- Job: left half of a toy dinosaur's head, with open jaw; holds teeth, crest, eye, speaker and button.
- Datum: cheek disc's centre on the seam plane; x rearward, z up, mm.
- Right half: its wells meet this half's bosses on the seam at (−28, 88) and (18, 64), 19 left of it in line with the crest's hole, 20 and 12.5 left of it in line with the neck's lower and upper holes. Screws: four 4.2 × 19 for seam and neck, five 2.9 × 13 for teeth and crest.
- Neck enters from behind; holes in its side, 8.6 at (2, −53) and 8.7 at (34, 6), 32 and 21 from the seam.
- Teeth: tabs 3 thick, centred 9 from the seam, 3.3 holes at (−170, 17), (−118, 21), (−112, −76), (−76, −60). Upper gum plate: from (−194, −2), half width 32, rising 5° rearward. Lower gum plate: from (−140, −71), half width 41, rising 19° rearward.
- Crest: 10.7 cross hole at (−92, 49).
- Eye lens: 2 mm tabs, holes at (−69, 38) and (−69, 74).
- Cheek disc: 55 diameter, two 8 mm hooks catching 2.6 below its seat. Behind it, a 40 mm speaker, ear holes 46 apart.
- Button: 16 with 14 flats, at (−53, 100), tilted 9.5°.
- 90 N down on the front teeth, x −189; knocks at −10 °C.
- Yearly: 30,000.

Many small parts have to be caught in one closing movement, so this half works as the assembly tray. It is injection moulded in impact-grade PP with 2.5 mm walls. The armour is made of drafted flat facets that leave the mould straight.

All seam bosses are on this half and the screws come from the other side, so the left face shows no heads. Two bosses run on through the neck's holes and hold the head. A pull on the front teeth loads each with at most 90/2 + 90 × 207/67 = 323 N, shared with the other half.

The teeth's tabs are clamped between boss ends and the opposite half's wells. Four ribs inside the upper lip also carry the edges of the upper row, so a pull on a fang doesn't hang on the tabs alone.

The speaker screws to two bosses behind a 30 mm sound opening. The lens is screwed in from inside, where a child can't reach the screws.

The part in build123d (millimetres):

```python
"""Skull left, drawn lying on its seam: x runs rearward, y up the head, z from the seam to the left. The brief's datum is at (204, 439, 0) here."""

import math
from collections import namedtuple
from functools import cache
from itertools import combinations
from build123d import *

WALL = 2.5
THIN_WALL = 2.0
RIB = 1.8
DRAFT, EDGE, PLAY = 2.5, 1.2, 0.3
Screw = namedtuple("Screw", "d length pilot boss well floor clear")
BIG, SMALL = Screw(4.2, 19, 3.2, 8.0, 9.0, 3.0, 4.6), Screw(2.9, 13, 2.2, 5.8, 6.4, 2.0, 3.3)
Fix = namedtuple("Fix", "at screw meet tab", defaults=(0, 0))
GRILLE_D = 55
SOCKET_RIM = 4.2
HOOK_W = 8
CHEEK_HOOKS = 30
BUTTON_D = 16
BUTTON_FLATS = 14
SKULL = dict(
    snout=((30, 494, 0), (36, 493, 14), (112, 501, 19), (112, 486, 28), (112, 450, 31), (15, 440, 17), (13, 468, 15), (40, 478, 27), (42, 441, 33)),
    nose=((25, 497, 0), (29, 498, 21), (5, 469, 0), (8, 469, 24), (6, 438, 0), (8, 438, 26), (42, 482, 32), (27, 459, 36), (24, 439, 33), (44, 497, 22)),
    nostril=((14, 462, 17), (29, 460, 35), (47, 444, 38), (47, 437, 37), (15, 437, 21), (26, 437, 33)),
    bridge=((35, 497, 16), (108, 504, 22), (108, 487, 32), (41, 481, 31)),
    ridge=((43, 501, 0), (46, 503, 11), (100, 506, 14), (100, 495, 22), (45, 494, 15)),
    forehead=((76, 503, 12), (110, 519, 13), (112, 498, 27), (80, 495, 19)),
    lip=((0, 436, 0), (2, 436, 29), (5, 444, 0), (7, 445, 26), (21, 433, 37), (48, 431, 40), (48, 441, 39), (66, 433, 40), (106, 445, 38), (106, 454, 36), (2, 434, 0)),
    crown=((106, 516, 14), (121, 533, 14), (175, 542, 14), (197, 523, 14), (131, 519, 42), (165, 524, 42), (195, 509, 38), (104, 498, 26), (114, 455, 30), (200, 450, 44)),
    brow=((102, 495, 33), (124, 461, 50), (187, 486, 50), (163, 527, 47), (131, 522, 49), (166, 510, 54), (133, 509, 53), (150, 481, 55)),
    cheek=((102, 451, 35), (122, 458, 50), (182, 480, 54), (178, 437, 55), (147, 429, 52), (123, 437, 43), (104, 446, 35), (152, 453, 56)),
    ear=((160, 522, 45), (195, 517, 44), (213, 506, 41), (210, 497, 42), (184, 487, 48)),
    back=((188, 524, 12), (231, 518, 10), (238, 487, 14), (227, 513, 22), (233, 484, 28), (183, 488, 41), (188, 514, 34)),
    cheek_plate=((180, 481, 51), (203, 491, 43), (251, 473, 30), (255, 464, 31), (244, 466, 44), (228, 420, 50), (235, 418, 44), (220, 391, 45), (176, 436, 53)),
    fin=((230, 489, 7), (262, 485, 4.5), (269, 479, 4.5), (251, 456, 7), (234, 468, 11)),
    jaw_plate=((127, 404, 55), (146, 431, 49), (176, 441, 50), (213, 403, 53), (188, 388, 59), (183, 378, 53), (131, 397, 52), (135, 406, 58)),
    jaw_angle=((208, 367, 45), (221, 391, 46), (186, 371, 45), (204, 400, 51), (168, 400, 48)),
    jaw=((66, 361, 22), (118, 367, 28), (146, 372, 35), (192, 372, 43), (152, 402, 47), (120, 385, 42), (68, 366, 26)),
    chin=((65, 359, 15), (78, 349, 22), (93, 346, 27), (108, 352, 28), (120, 367, 30), (72, 364, 25), (112, 373, 36), (92, 357, 32)),
    jaw_lip=((53, 364, 0), (57, 371, 31), (56, 362, 34), (55, 359, 0), (62, 359, 31), (93, 379, 40), (93, 367, 43), (56, 369, 0)),
    jaw_side=((86, 375, 38), (86, 365, 41), (106, 385, 44), (115, 376, 48), (130, 400, 48), (141, 394, 51)),
)
SKULL_RELIEFS = ((((100, 446.5), (122, 446.5), (122, 486), (100, 486)), 25), (((149, 429), (178, 434), (178, 442), (148, 435)), 46), (((192, 484), (218, 482), (218, 490), (192, 492)), 27),
                 (((202, 406), (207, 402), (209.5, 401.8), (212, 404.5), (205, 412)), 44), (((170, 380), (185, 374.2), (189, 374), (189, 381), (172, 387)), 38), (((70, 360.5), (87, 360.5), (87, 367), (70, 367)), 21),
                 (((76, 362), (88, 361), (88, 367.5), (76, 366)), 24.2), (((166, 513), (175, 500), (179, 502), (170, 515)), 43), (((175, 449), (181, 449), (182, 463), (176, 463)), 51.5),
                 (((104, 495), (109, 495), (109, 501), (104, 501)), 21.5), (((198, 486.5), (208, 486.5), (208, 490.5), (198, 490.5)), 31.4))
EYE_SOCKET = ((108, 495, 34), (134, 508, 46), (162, 510, 50), (150, 492, 50), (135, 481, 48))
EYE = ((118, 496), (125, 501.5), (136, 505), (150, 505.5), (148, 497), (138, 487.5), (127, 489))
LENS_FOOT = 32
LENS_TOP = 51
EYE_SCREWS = ((135, 477), (135, 513))
EAR_HOLLOW = ((176, 514, 44), (194, 512, 42), (204, 504, 41), (202, 500, 42), (188, 496, 45))
CHEEK, CHEEK_SEAT = (204, 439), 55
SPEAKER_EARS = 23
SPEAKER_FACE = CHEEK_SEAT - WALL - 9
CROWN_BUTTON, CROWN_SLOPE = (151, 538.7), 9.5
CREST = ((73, 503), (94, 527), (113, 545), (129, 554), (133, 551), (137, 532))
CREST_HALF, CREST_FOOT, CREST_PIN = 7.5, 478, (112, 488)  # its foot is pinned inside the skull
TAB, TAB_OFF = 3, 9  # the teeth hang on tabs, left of the seam
UPPER_GUM, UPPER_TILT = (10, 437), 5
UPPER_PLATE = ((0, 15), (3.5, 27), (22, 32), (60, 32), (101, 29))  # (along the mouth, half width)
GUM_RIBS, GUM_RIB_OUT, GUM_RIB_DEEP = (15.5, 38.5, 62.5, 83), 26, 12  # ribs on the lip, between the fangs, hold the upper plate's edges against a pull
LOWER_GUM, LOWER_TILT = (64, 368), 19
LOWER_PLATE = ((0, 23), (6, 27), (34, 35), (80, 41))
UPPER_TAB, LOWER_TAB = ((34, 456), (86, 460)), ((92, 363), (128, 379))
NECK_PINS = ((206, 386), (238, 445))
CREST_FIX = Fix(CREST_PIN, SMALL, 19)
SKULL_FIXES = (*(Fix(at, SMALL, TAB_OFF, TAB) for at in UPPER_TAB + LOWER_TAB), CREST_FIX, Fix((176, 527), BIG), Fix((222, 503), BIG), Fix(NECK_PINS[0], BIG, 20), Fix(NECK_PINS[1], BIG, 12.5))
NECK = dict(
    lower=((234, 281, 26), (247, 292, 38), (291, 330, 38), (318, 354, 14), (291, 396, 14), (262, 373, 38), (223, 343, 38), (209, 332, 26)),
    plate=((210, 367, 41), (241, 315, 41), (276, 338, 41), (250, 382, 41)),
    upper_fin=((250, 444, 7), (288, 441, 4.5), (299, 433, 4.5), (282, 400, 7), (272, 397, 8), (260, 418, 11)),
    lower_fin=((284, 390, 7), (318, 391, 4.5), (327, 383, 4.5), (309, 354, 7), (294, 370, 11)),
)
NECK_TOP = ((214, 324, 25), (228, 336, 36), (266, 367, 35), (271, 360, 33), (295, 381, 11), (288, 393, 11), (247, 460, 10), (232, 462, 20), (224, 440, 30), (194, 394, 33), (186, 378, 25))
CUT = Mode.SUBTRACT
FLOOR, SKY, FAR = -7, 400, 1500


def tan(angle):
    return math.tan(math.radians(angle))


def polar(radius, angle, about=(0, 0)):
    return about[0] + radius * math.cos(math.radians(angle)), about[1] + radius * math.sin(math.radians(angle))


def dot(a, b):
    return a[0] * b[0] + a[1] * b[1] + a[2] * b[2]


def minus(a, b):
    return a[0] - b[0], a[1] - b[1], a[2] - b[2]


def cross(a, b):
    return a[1] * b[2] - a[2] * b[1], a[2] * b[0] - a[0] * b[2], a[0] * b[1] - a[1] * b[0]


def unit(a):
    length = math.sqrt(dot(a, a))
    return a[0] / length, a[1] / length, a[2] / length


def solid_of(loops):
    solid = Solid(Shell([Face(Wire.make_polygon(loop)) for loop in loops]))
    return solid if solid.volume > 0 else Solid(solid.wrapped.Complemented())


def trimmed(planes):
    """The face that is left of each plane (normal, distance) when all the others have trimmed it."""
    loops = {}
    for n, d in planes:
        u = unit(cross(n, (1, 0, 0) if abs(n[0]) < 0.8 else (0, 1, 0)))
        v = cross(n, u)
        loop = [tuple(n[k] * d + 2 * FAR * (a * u[k] + b * v[k]) for k in range(3)) for a, b in ((1, 1), (-1, 1), (-1, -1), (1, -1))]
        for m, e in planes:
            if (m, e) != (n, d):
                kept = []
                for p, q in zip(loop, loop[1:] + loop[:1]):
                    s, t = dot(m, p) - e, dot(m, q) - e
                    kept += [p] * (s <= 0)
                    if s * t < 0:
                        kept.append(tuple(a + (b - a) * s / (s - t) for a, b in zip(p, q)))
                loop = kept
        loop = [p for p, q in zip(loop, loop[1:] + loop[:1]) if math.dist(p, q) > 1e-7]
        if len(loop) > 2:
            loops[n, d] = loop
    return loops


@cache
def facet_planes(corners, draft):
    """The facets that span the corners, and drafted sides that fall from their outline."""
    normals = []
    for a, b, c in combinations(corners, 3):
        n = cross(minus(b, a), minus(c, a))
        if abs(n[2]) > 1e-6:
            n = unit(n if n[2] > 0 else (-n[0], -n[1], -n[2]))
            if n[2] > 1.5 * tan(draft) and all(dot(n, minus(p, a)) < 1e-6 for p in corners):
                normals.append((-math.sqrt(dot(*[cross(minus(b, a), minus(c, a))] * 2)), n))
    normals = [n for _, n in sorted(normals)]
    for a, b in combinations(corners, 2):
        for way in (1, -1) * (a[:2] != b[:2]):
            out = unit((way * (b[1] - a[1]), way * (a[0] - b[0]), 0))
            if all(dot(out, minus(p, a)) < 1e-6 for p in corners):
                normals.append(unit((out[0], out[1], tan(draft))))
    kept = []
    for n in normals:
        if all(dot(n, m) < math.cos(math.radians(4)) for m in kept):
            kept.append(n)
    return [(n, max(dot(n, p) for p in corners)) for n in kept]


def facets(corners, wall=0, edge=EDGE, draft=DRAFT, floor=FLOOR):
    """An armour block: flat facets over its corners, drafted sides down to the floor, and its outer edges broken."""
    planes = [(n, d - wall) for n, d in facet_planes(tuple(corners), draft)]
    base = [((0, 0, -1), -floor)]
    if edge and wall <= 0:
        loops = trimmed(planes + base)
        for a, b in combinations([p for p in planes if p in loops], 2):
            shared = [p for p in loops[a] if abs(dot(b[0], p) - b[1]) < 1e-6]
            if len(shared) == 2 and math.dist(*shared) > 4 * edge and dot(a[0], b[0]) < math.cos(math.radians(24)):
                n = unit(tuple(u + v for u, v in zip(a[0], b[0])))
                planes.append((n, dot(n, shared[0]) - edge * math.sqrt(1 - dot(n, a[0]) ** 2)))
    return solid_of(trimmed(planes + base).values())


def dent(corners, wall=0, draft=12):
    """A hollow whose floor spans the corners and whose sides open upward; `wall` makes it larger."""
    planes = [((n[0], n[1], -n[2]), d + wall) for n, d in facet_planes(tuple((x, y, -z) for x, y, z in corners), draft)]
    return solid_of(trimmed(planes + [((0, 0, 1), max(z for _, _, z in corners) + 30)]).values())


def inset(outline, by):
    """An outline with its sides moved inward."""
    way = math.copysign(1, sum(p[0] * q[1] - q[0] * p[1] for p, q in zip(outline, [*outline[1:], outline[0]])))
    moved = []
    for o, p, q in zip([outline[-1], *outline], outline, [*outline[1:], outline[0]]):
        a, b = unit((o[1] - p[1], p[0] - o[0], 0)), unit((p[1] - q[1], q[0] - p[0], 0))
        moved.append(tuple(p[k] + way * by * (a[k] + b[k]) / (1 + dot(a, b)) for k in (0, 1)))
    return moved


def slab(outline, z0, z1, draft=0, wall=0):
    """An outline at z0, drawn to z1; with draft it narrows on the way."""
    rings = [[(*p, z) for p in inset(outline, wall + abs(z - z0) * tan(draft))] for z in (z0, z1)]
    sides = [[rings[0][k - 1], rings[0][k], rings[1][k], rings[1][k - 1]] for k in range(len(outline))]
    return solid_of([*rings, *sides])


def rect(x0, x1, y0, y1):
    return (x0, y0), (x1, y0), (x1, y1), (x0, y1)


def strip(a, b, width):
    """The outline of a rib from a to b."""
    n = unit((a[1] - b[1], b[0] - a[0], 0))
    return tuple((p[0] + s * n[0] * width / 2, p[1] + s * n[1] * width / 2) for p, s in ((a, 1), (a, -1), (b, -1), (b, 1)))


def rounded(outline, by):
    """A smooth ring through an outline's corners, moved inward."""
    ring = Edge.make_spline([Vector(*p) for p in outline], periodic=True)
    return Wire([Edge.make_spline([Vector(*p) for p in inset([tuple(ring @ (k / 24))[:2] for k in range(24)], by)], periodic=True, parameters=list(range(25)))])


def post(at, d, z0, z1, draft=0):
    """A round boss, pin or hole, d across at z0; with draft it narrows toward z1."""
    plane = Plane((*at, z0), (1, 0, 0), (0, 0, 1 if z1 > z0 else -1))
    length = abs(z1 - z0)
    return Solid.make_cone(d / 2, d / 2 - length * tan(draft), length, plane) if draft else Solid.make_cylinder(d / 2, length, plane)


def level(z=0):
    """The core's side of a flat parting."""
    return Solid.make_box(2 * FAR, 2 * FAR, SKY, Plane((-FAR, -FAR, z - SKY)))


def height(shape, at):
    """How high a shape is over a point."""
    return max(p.Z for p, _ in shape.find_intersection_points(Axis((*at, 0), (0, 0, 1))))


Form = namedtuple("Form", "skin room below holes tongues slides", defaults=((), (), ()))


def screw_boss(room, at, screw, end):
    """A boss that reaches from the wall to `end`, and its pilot hole."""
    roof = min(height(room, polar(screw.pilot / 2, a, at)) for a in (10, 130, 250))
    return post(at, screw.boss, end, roof + 25, -0.6), post(at, screw.pilot + 0.1, end - 1, min(roof, end + 10.5 * screw.pilot), 0.55)


def seam(room, fixes, left):
    """The screws across a seam: bosses with pilot holes in the left half; in the right one, wells with a socket that locates each boss.
    Gives what stands in the room, what the core bores, what the cavity bores, and what reaches past the seam."""
    stands, bores, holes, tongues = [], [], [], []
    for at, screw, meet, tab in fixes:
        if left:
            boss, pilot = screw_boss(room, at, screw, meet + tab / 2)
            stands.append(boss)
            bores.append(pilot)
        else:
            end, outside = tab / 2 - meet, screw.well + 3.4
            stands.append(post(at, outside, end, 90, -0.6))
            holes += [post(at, screw.well, end + screw.floor, 95, -0.6), post(at, screw.clear, end - 0.5, end + screw.floor + 1)]
            if not tab:
                tongues.append(post(at, outside - 3 * tan(0.6), end - 1.5, 0.5, -0.6) - post(at, screw.boss + 0.5, end, end - 2))
            elif end < 0:
                tongues.append(post(at, outside, end, 0.5, -0.6))
    return stands, bores, holes, tongues


def socket(at, d, seat, wall):
    """The raised ring round a disc, and the recess that the disc lies in."""
    return post(at, d + 2 * SOCKET_RIM - 2 * wall, seat + 4.5 - wall, FLOOR, -DRAFT), post(at, d + 2 * PLAY + 2 * wall, seat - wall, seat + 30, -1)


def hook_slots(at, d, seat, turn=0):
    ring = post((0, 0), d + PLAY, seat - 4, seat + 1) - post((0, 0), d - 5.5, seat - 5, seat + 2)
    return list((Pos(*at) * Rot(0, 0, turn) * (ring & slab(rect(-d, d, -HOOK_W / 2 - PLAY, HOOK_W / 2 + PLAY), seat - 5, seat + 2))).solids())


def rib(a, b, z0=FLOOR, z1=95, thick=RIB):
    """A rib whose free edge is at z0."""
    return slab(strip(a, b, thick - 0.4), z0, z1, -0.55)


SIDE = Location(Plane.XZ)  # stands a side shell up: its Z points to the left
LIE = SIDE.inverse()
UPPER_MOUTH = Pos(UPPER_GUM[0], 0, UPPER_GUM[1]) * Rot(0, -UPPER_TILT, 0) * Rot(180, 0, 0)
LOWER_MOUTH = Pos(LOWER_GUM[0], 0, LOWER_GUM[1]) * Rot(0, -LOWER_TILT, 0)
CROWN = Pos(CROWN_BUTTON[0], 0, CROWN_BUTTON[1]) * Rot(0, -CROWN_SLOPE, 0)


def plan(half):
    return (*((x, -y) for x, y in half), *half[::-1])


@cache
def skull_shape(wall):
    ring, recess = socket(CHEEK, GRILLE_D, CHEEK_SEAT, wall)
    with BuildPart() as shape:
        add([ring, *(facets(corners, wall) for corners in SKULL.values())])
        add([recess, dent(EYE_SOCKET, wall, 25), dent(EAR_HOLLOW, wall, 30)], mode=CUT)
    return shape.part


@cache
def skull_form(left):
    inside = skull_shape(WALL)
    stands, bores, holes, tongues = seam(inside, SKULL_FIXES, left)
    posts = [screw_boss(inside, at, SMALL, LENS_FOOT + THIN_WALL) for at in EYE_SCREWS]
    posts += [screw_boss(inside, polar(SPEAKER_EARS, a, CHEEK), SMALL, SPEAKER_FACE) for a in (120, 300) if left]
    gum = lambda along, down: tuple((LIE * UPPER_MOUTH * Pos(along, 0, down)).position)[:2]
    with BuildPart() as room:
        add([inside, *(slab(outline, high, FLOOR, -1) for outline, high in SKULL_RELIEFS)])
        add([facets(NECK_TOP, -PLAY, 0), facets(NECK["plate"], -PLAY, 0), facets(NECK["upper_fin"], -PLAY, 0)])  # the way in for the neck
        add(LIE * UPPER_MOUTH * slab(plan(UPPER_PLATE), -THIN_WALL - PLAY, 12, 0, -PLAY))  # windows for the teeth
        add(LIE * LOWER_MOUTH * slab(plan(LOWER_PLATE), -9, 29, 0, -PLAY) - slab(rect(40, 84, 340, 363), FLOOR, 60, -1))
        add(Solid.make_loft([Pos(0, 0, z) * rounded(EYE, by) for z, by in ((LENS_FOOT - 4, -2 * PLAY), (LENS_TOP + 8, 0))], ruled=True))  # the eye
        add(LIE * crest_shape(-PLAY))
        add(LIE * CROWN * (post((0, 0), BUTTON_D + PLAY, -8, 5) & slab(rect(-10, 10, -BUTTON_FLATS / 2, BUTTON_FLATS / 2), -9, 6, 0, -0.1)))
        add([rib(gum(along, PLAY), gum(along, GUM_RIB_DEEP), GUM_RIB_OUT, 45) for along in GUM_RIBS], mode=CUT)
        add(stands + [boss for boss, _ in posts], mode=CUT)
        add(bores + [pilot for _, pilot in posts])
    holes += [post(CHEEK, 30, CHEEK_SEAT - 4, CHEEK_SEAT + 1), *hook_slots(CHEEK, GRILLE_D, CHEEK_SEAT, CHEEK_HOOKS)]
    return Form(skull_shape(0), room.part, level(), holes, tongues)


def crest_shape(wall):
    """A curved blade, thicker toward its foot."""
    edge = Edge.make_spline([Vector(x, -20, z - wall * 1.3) for x, z in CREST[:4]])
    rear = [(CREST[4][0] - wall, CREST[4][1] - wall), (CREST[5][0] - wall, CREST[5][1]), (CREST[5][0] + 1 - wall, CREST_FOOT - 5), (CREST[0][0] - 1, CREST_FOOT - 5)]
    side = Face(Wire([edge, *Wire.make_polygon([edge @ 1, *((x, -20, z) for x, z in rear), edge @ 0], close=False).edges()]))
    return Solid.extrude(side, (0, 40, 0)) & slab(rect(CREST[0][0] + 3, 150, -CREST_HALF - 1, CREST_HALF + 1), CREST_FOOT - 4, 560, 1.2, wall)


form = skull_form(True)
mirrored = None

with BuildPart() as piece:
    add(form.skin)
    add([form.below], mode=CUT)
    if form.room:
        add(form.room, mode=CUT)
    if form.tongues:
        add(list(form.tongues))
    if form.holes or form.slides:
        add([*form.holes, *(core for core, _ in form.slides)], mode=CUT)
    if mirrored:
        mirror(about=mirrored, mode=Mode.REPLACE)

result = piece.part
```
